Job: turn a rubber track from a gearmotor's shaft. 40,000 a year.

All distances are outward from the gearbox's face. The D shaft is 3 mm, 2.5 over the flat, and ends at 10 mm. The track's mid-plane is at 4.3 mm. The frame's end fills a radius of 10 mm out to 1.6 mm. On it is a steel plate, out to 2.4 mm, with a 5.6 mm bore round the shaft. Two screw heads, 2.8 mm across and 4.5 mm from the axis, reach 2.9 mm. A side wall of the frame stands 5.5 mm behind the face, and the robot's width limit is at 12 mm.

The track's inner face runs at radius 17.5, and its pitch is 9.6 mm at radius 18.4. It has two rows of lugs, half a pitch apart, with a 2.1 mm groove between them. The lugs are 3.2 mm high, 5.8 mm long at the root and 2.6 at the tip.

Stall torque is 0.16 N m. The wheel must pull off by hand to reach the screws. Keep it light.

The pitch fixes the teeth: 2π x 18.4 / 9.6 = 12 in each row, staggered like the lugs. At stall they share 0.16 / 0.0184 = 8.7 N, easy for acetal, which is also light. I injection mould it, parted at the middle rib, so the teeth draft away both ways. The rib is 1.6 mm wide and guides the track by its groove.

The frame's end needs a hollow wheel. The rim is 2 mm thick round a bore of 11.3 mm radius, and the 1.6 mm web's inner face is 3.5 mm out, 0.6 clear of the screw heads. Twelve small blocks stand on the rim's inner edge.

The D bore is 0.08 mm tight. A 1 mm slit, opposite the flat, lets the 8 mm hub spring open, so it holds by friction and still pulls off. On the motor side the hub narrows to a 5 mm nose that turns inside the plate's bore. A small cone leads the shaft in, and the hub ends flush with it.

CAD program (FreeCAD, mm):

```python
"""Drive sprocket; z = 0 is the track's mid-plane, 4.3 mm out from the gearbox's face."""

import math

import FreeCAD as App
import Part
from FreeCAD import Vector

DRAFT = 0.5
SPROCKET_R, SPROCKET_TEETH, RIM_R, RIM_BORE_R, CROWN_END, CROWN_W = 17.5, 12, 13.3, 11.3, 8, 3.4
WEB, RIM_IN, RIM_OUT, LEAN = 1.6, 5.2, 5.7, 0.1
TOOTH_W, TOOTH_R, TOOTH_END, TOOTH_BEVEL = 3.6, 17.4, 5, 1.5
DRIVE_HUB_D, DRIVE_NOSE_D, DRIVE_HUB_IN, HUB_TIGHT, SLIT_W, SLIT_END = 8, 5, 2.4, 0.08, 1, 9.5
LEAD_IN = 0.3
SHAFT_D = 3
SHAFT_FLAT = 2.5

ORIGIN = Vector(0, 0, 0)
Z = Vector(0, 0, 1)


def turned(*points):
    """A solid of revolution about z from the (radius, z) points of its section."""
    section = [Vector(r, 0, z) for r, z in points]
    return Part.Face(Part.makePolygon(section + section[:1])).revolve(ORIGIN, Z, 360)


def around(shape, start=0):
    """Copies of a shape about z, one for each tooth of a row."""
    return [shape.rotated(ORIGIN, Z, start + i * 360 / SPROCKET_TEETH) for i in range(SPROCKET_TEETH)]


def tooth_section(inset, z):
    """The rounded outline of a tooth at height z, drawn in by inset."""
    r = TOOTH_W / 3
    x0, x1 = RIM_BORE_R + r, TOOTH_R - r
    y = TOOTH_W / 2 - r
    r -= inset
    return Part.Wire([
        Part.LineSegment(Vector(x0, -y - r, z), Vector(x1, -y - r, z)).toShape(),
        Part.makeCircle(r, Vector(x1, -y, z), Z, 270, 360),
        Part.LineSegment(Vector(x1 + r, -y, z), Vector(x1 + r, y, z)).toShape(),
        Part.makeCircle(r, Vector(x1, y, z), Z, 0, 90),
        Part.LineSegment(Vector(x1, y + r, z), Vector(x0, y + r, z)).toShape(),
        Part.makeCircle(r, Vector(x0, y, z), Z, 90, 180),
        Part.LineSegment(Vector(x0 - r, y, z), Vector(x0 - r, -y, z)).toShape(),
        Part.makeCircle(r, Vector(x0, -y, z), Z, 180, 270),
    ])


def sprocket_blank(hub_d, nose_d, hub_in):
    """Guide rib, rim, two staggered rows of teeth, crown and hub; +z points away from the body."""
    inset = TOOTH_END * math.tan(math.radians(DRAFT))
    tooth = Part.makeLoft([tooth_section(0, 0), tooth_section(inset, TOOTH_END)], True, True)
    envelope = turned(
        (RIM_R - 1, -TOOTH_END),
        (SPROCKET_R - TOOTH_BEVEL, -TOOTH_END),
        (SPROCKET_R, -TOOTH_END + TOOTH_BEVEL),
        (SPROCKET_R, TOOTH_END - TOOTH_BEVEL),
        (SPROCKET_R - TOOTH_BEVEL, TOOTH_END),
        (RIM_R - 1, TOOTH_END),
    )
    # half a turn keeps the envelope's seam off the tooth
    tooth = tooth.common(envelope.rotated(ORIGIN, Z, 180)).Solids[0]
    teeth = around(tooth.mirror(ORIGIN, Z)) + around(tooth, 180 / SPROCKET_TEETH)

    rim = turned(
        (RIM_BORE_R - LEAN, 0),
        (RIM_BORE_R, -CROWN_END),
        (RIM_R, -CROWN_END),
        (RIM_R + LEAN, 0),
        (RIM_R, RIM_OUT),
        (RIM_BORE_R, RIM_OUT),
    )
    nose = turned((0, -hub_in), (nose_d / 2, -hub_in), (nose_d / 2 + LEAN, 0), (0, 0))
    hub = turned((0, 0), (hub_d / 2 + LEAN, 0), (hub_d / 2, RIM_OUT), (0, RIM_OUT))
    web = Part.makeCylinder(SPROCKET_R, WEB, Vector(0, 0, -WEB / 2))
    wheel = web.multiFuse([rim, nose, hub]).removeSplitter()
    corners = [
        e
        for e in wheel.Edges
        if isinstance(e.Curve, Part.Circle) and abs(e.Curve.Center.z) < WEB and e.Curve.Radius < RIM_BORE_R
    ]
    wheel = wheel.makeFillet(WEB / 2, corners)

    crown_h = CROWN_END - RIM_IN
    base = Vector(0, 0, -CROWN_END)
    crown_tooth = Part.makeBox(3, CROWN_W, crown_h, Vector(RIM_R - 1 - 3 / 2, -CROWN_W / 2, -CROWN_END))
    crown_gaps = Part.makeCylinder(SPROCKET_R, crown_h, base).cut(
        [Part.makeCylinder(RIM_BORE_R - 1, crown_h, base)] + around(crown_tooth)
    )
    return wheel.multiFuse(teeth).removeSplitter().cut(crown_gaps)


def d_section(tight=0):
    """The section of an N20 shaft, flat to +y."""
    r = (SHAFT_D - tight) / 2
    flat = SHAFT_FLAT - (SHAFT_D + tight) / 2
    half = math.sqrt(r**2 - flat**2)
    start, end = Vector(-half, flat, 0), Vector(half, flat, 0)
    arc = Part.Arc(start, Vector(0, -r, 0), end).toShape()
    return Part.Face(Part.Wire([arc, Part.LineSegment(end, start).toShape()]))


sprocket = sprocket_blank(DRIVE_HUB_D, DRIVE_NOSE_D, DRIVE_HUB_IN)  # the hub's nose turns between the motor's screws

# D bore, slit so that the hub springs on the shaft
through = Vector(0, 0, 2 * RIM_OUT)
bore = d_section(HUB_TIGHT).translated(Vector(0, 0, -RIM_OUT)).extrude(through)
slit_sides = Part.makePolygon([
    Vector(-SLIT_W / 2, -SLIT_END + SLIT_W / 2, -RIM_OUT),
    Vector(-SLIT_W / 2, 0, -RIM_OUT),
    Vector(SLIT_W / 2, 0, -RIM_OUT),
    Vector(SLIT_W / 2, -SLIT_END + SLIT_W / 2, -RIM_OUT),
])
slit_round = Part.Arc(
    Vector(SLIT_W / 2, -SLIT_END + SLIT_W / 2, -RIM_OUT),
    Vector(0, -SLIT_END, -RIM_OUT),
    Vector(-SLIT_W / 2, -SLIT_END + SLIT_W / 2, -RIM_OUT),
).toShape()
slit = Part.Face(Part.Wire(slit_sides.Edges + [slit_round])).extrude(through)
lead_in = turned(
    (0, -DRIVE_HUB_IN),
    (SHAFT_D / 2 + LEAD_IN, -DRIVE_HUB_IN),
    (0, -DRIVE_HUB_IN + SHAFT_D / 2 + LEAD_IN),
)

result = sprocket.cut(bore.fuse(slit)).cut(lead_in).removeSplitter()
Part.show(result)
```
